In a narrow toy gearbox there is no room for another axle, so this reduction gear must turn freely on the output shaft, which is 3.5 mm thick steel and turns much more slowly.

Positions run along that shaft from its middle. On one side a fixed collar has its face at −7.0; on the other the next gear on the shaft starts at −1.1. The driving gear has 9 teeth and covers −7.3 to −4.0, with its axis 13.0 mm away. The driven wheel has 38 teeth and covers −3.9 to −1.7, with its axis 12.42 mm away. Everything is module 0.5, 20°; the driving gear's teeth are shifted outward by 0.4 module, the driven wheel's inward by as much.

It runs at about 1,000 rpm and carries up to 22 mN·m when the motor stalls. Greased for life. Yearly need: 100,000.

The two distances fix the tooth counts: 43 for the wheel and, to the nearest whole tooth, 12 for the small gear. Twelve and 38 teeth belong 12.5 mm apart; standing 0.08 mm nearer costs 0.06 mm of backlash, and the thinned teeth still leave 0.07 mm. Twelve also suits the thick shaft, leaving 0.68 mm between tooth root and bore.

Both gears are one acetal moulding, so the torque passes without a joint, and the plastic runs directly on steel. The bore is 3.58 mm, 0.08 over the shaft.

The wheel lies from −6.9 to −4.4, beside the driver. The small gear goes on to −1.3 and covers the driven wheel's full width. Together they leave 0.3 mm of end play.

At 22 mN·m the small teeth carry 22 / 3 = 7.3 N over the driven wheel's 2.2 mm. That is about 25 MPa at the root, which acetal bears for a short stall.

A ring-shaped recess 1 mm deep thins the 2.5 mm wheel. The teeth of the small gear are shifted outward and those of the wheel inward, to strengthen the weaker ones.

The part in build123d (millimetres):

```python
"""Second gear."""

from functools import cache
from math import acos, cos, degrees, pi, radians, sin, tan
from build123d import *

DRAFT = 0.6
MODULE, PRESSURE, SHIFT = 0.5, 20, 0.4
STAGES = [(9, 43), (12, 38), (10, 40)]
SMALL_TOOTH, LARGE_TOOTH = (0.95, 1.45, 0.02), (1.15, 1.35, 0.11)  # addendum and dedendum in modules, and the tooth's share of the backlash
TO_CROWN, TO_THIRD = -81, 56  # where the axes of the driving gear and the driven wheel lie from the shaft, in degrees from +Y toward +Z
END_PLAY, RUN_PLAY = 0.2, 0.1
BORE_PLAY = 0.08
SHAFT_D = 3.5
COLLAR_X = 7
SECOND_X = (RUN_PLAY - COLLAR_X, -4.4)
OUTPUT_X = (-1.1, 6)
SECOND_WEB = (4.2, 8.4)


def polar(r, angle):
    return (r * cos(radians(angle)), r * sin(radians(angle)))


def drafted(outline, plane, start, end, angle):
    """An outline drawn out from start to end along the plane's normal; it shrinks by the draft angle on the way."""
    with BuildPart() as prism:
        for solid in extrude(outline, abs(end - start), dir=(0, 0, 1), mode=Mode.PRIVATE).solids():
            add(solid.draft(solid.faces().filter_by(Axis.Z, reverse=True), Plane.XY, angle) if angle else solid)
        if end < start:
            mirror(about=Plane.XY, mode=Mode.REPLACE)
    return plane.offset(start) * prism.part


def along_x(outline, start, end, angle=DRAFT):
    return drafted(outline, Plane.YZ, start, end, angle)


def disc(r, *centres):
    with BuildSketch() as outline:
        with Locations(*(centres or [(0, 0)])):
            Circle(r)
    return outline.sketch


def gear_outline(teeth, shift, first, addendum, dedendum, thinner=0):
    """Involute teeth; first is the angle of one tooth."""
    pitch, alpha = MODULE * teeth / 2, radians(PRESSURE)
    base, tip, root = pitch * cos(alpha), pitch + MODULE * (addendum + shift), pitch - MODULE * (dedendum - shift)
    low = max(base, root)

    def flank(r, centre, way):
        roll = acos(base / max(r, base))
        return polar(r, centre + way * degrees((pi / 2 + 2 * shift * tan(alpha) - thinner / MODULE) / teeth + tan(alpha) - alpha - tan(roll) + roll))

    with BuildSketch() as outline:
        with BuildLine():
            for k in range(teeth):
                centre = first + 360 * k / teeth
                for way in (-1, 1):
                    ThreePointArc(*[flank(r, centre, way) for r in (low, (low + tip) / 2, tip)])
                    if root < base:
                        Line(flank(root, centre, way), flank(base, centre, way))
                Line(flank(tip, centre, -1), flank(tip, centre, 1))
                Line(flank(root, centre, 1), flank(root, centre + 360 / teeth, -1))
        make_face()
    return outline.sketch


def small_gear(teeth, toward, start, end):
    """A driving pinion, with a tooth toward its wheel."""
    return along_x(gear_outline(teeth, SHIFT, toward, *SMALL_TOOTH), start, end, 0)


def large_gear(teeth, toward, start, end):
    """A driven wheel, with a gap toward its pinion."""
    return along_x(gear_outline(teeth, -SHIFT, toward + 180 / teeth, *LARGE_TOOTH), start, end, 0)


def ring(inner, outer):
    with BuildSketch() as outline:
        Circle(outer)
        Circle(inner, mode=Mode.SUBTRACT)
    return outline.sketch


@cache
def make_second_gear():
    """Turns freely on the round middle of the output shaft, which lies along X. Origin: the shaft's middle."""
    start, end = SECOND_X
    with BuildPart() as gear:
        add(large_gear(STAGES[0][1], TO_CROWN, start, end))
        add(along_x(ring(*SECOND_WEB), start, start + 1, 0), mode=Mode.SUBTRACT)
        add(small_gear(STAGES[1][0], TO_THIRD, end, OUTPUT_X[0] - END_PLAY))
        add(along_x(disc((SHAFT_D + BORE_PLAY) / 2), start, 0, 0), mode=Mode.SUBTRACT)
    return gear.part


result = make_second_gear()
```
